A servo rotor needs something at each end of its steel core that spaces the magnets evenly while they are glued, and lets small masses be added for balancing.

- Datum: the core's end face, z = 0, z outward, on the axis.
- Core: 33.4 mm outside, 22 mm bore. At one end a shaft collar of 26 mm stands against it.
- Magnets: eight, 11.5 mm wide and 4 thick, flat-sided, glued round the core. They end 0.1 mm short of its face.
- The rotor is slid through a 43 mm stator bore.
- Terminals of the winding stand at radius 19 mm and beyond, from z = 2.5 outward.
- A bearing begins at z = 9.
- Speed up to 4,500 rpm; balance grade G2.5, corrected at both ends.
- 60,000 a year, the same at both ends.

The ring must be light and not magnetic, and its spacing fingers must come out alike each time. Moulded PBT with 30% glass does that, and the ring is glued to the core's face.

Eight wedges reach 5 mm down between the magnets. Their flanks follow the magnets' flat sides with 0.03 mm of play, so they widen from about 1.3 mm at the core to 3.8 mm near the rim.

On the other side two walls of 0.9 mm and eight ribs form eight pockets of about 180 mm³ each. Balancing putty goes in where it is needed, and the outer wall holds it against the spin.

The bore is 26.4 mm, which clears the collar, so one mould serves both ends. The 40 mm rim is only 1.1 mm thick. Above it the ring narrows to 35.8 mm and passes the terminals with 1 mm to spare. It is 7 mm high, 2 mm short of the bearing.

The model, in CadQuery:

```python
"""Balance ring. It lies on the core's end at z = 0. Eight wedges reach between the magnets and space them; eight pockets take the balancing putty."""

import math
import cadquery as cq

CHEEK_DRAFT = 0.6
POLES = 8
MAGNET_W = 11.5
BOND = 0.03
ROTOR_CORE_D = 33.4
BALANCE_BORE, BALANCE_D, BALANCE_H, BALANCE_WALL, BALANCE_FLANGE_D, BALANCE_FLANGE_T, SPACER_L = 26.4, 35.8, 7, 0.9, 40, 1.1, 5


def lean(height, degrees):
    return height * math.tan(math.radians(degrees))


bore, r, wall, floor, rim, half = BALANCE_BORE / 2, BALANCE_D / 2, BALANCE_WALL, BALANCE_FLANGE_T, BALANCE_FLANGE_D / 2, 180 / POLES
draft = lean(BALANCE_H, CHEEK_DRAFT)
flank = [(x, lean(x, half) - (MAGNET_W / 2 + BOND) / math.cos(math.radians(half))) for x in (ROTOR_CORE_D / 2 + BOND, rim - 0.3)]

# the flange with its two walls, rounded where the walls meet the floor
ring = (
    cq.Workplane("XZ")
    .polyline([
        (bore, 0), (rim, 0), (rim, floor), (r, floor), (r - draft, BALANCE_H), (r - wall, BALANCE_H), (r - wall - draft, floor),
        (bore + wall + 2 * draft, floor), (bore + wall + draft, BALANCE_H), (bore + draft, BALANCE_H),
    ])
    .close()
    .revolve(360, (0, 0, 0), (0, 1, 0))
    .edges(cq.selectors.BoxSelector((-r - 0.1, -r - 0.1, floor - 0.1), (r + 0.1, r + 0.1, floor + 0.1), boundingbox=True))
    .fillet(0.3)
)

# the ribs between the pockets
ribs = (
    cq.Workplane("XY", origin=(0, 0, floor))
    .polarArray((bore + r) / 2, half, 360, POLES)
    .rect(r - bore - wall, wall + 2 * draft)
    .extrude(BALANCE_H - floor, taper=CHEEK_DRAFT)
)
ring = ring.union(ribs)

# the wedges between the magnets
wedge = (
    cq.Workplane("XY")
    .polyline([(x, -y) for x, y in flank] + flank[::-1])
    .close()
    .extrude(SPACER_L, taper=CHEEK_DRAFT)
    .mirror("XY")
)
for i in range(POLES):
    ring = ring.union(wedge.rotate((0, 0, 0), (0, 0, 1), half + i * 360 / POLES))

result = ring
```
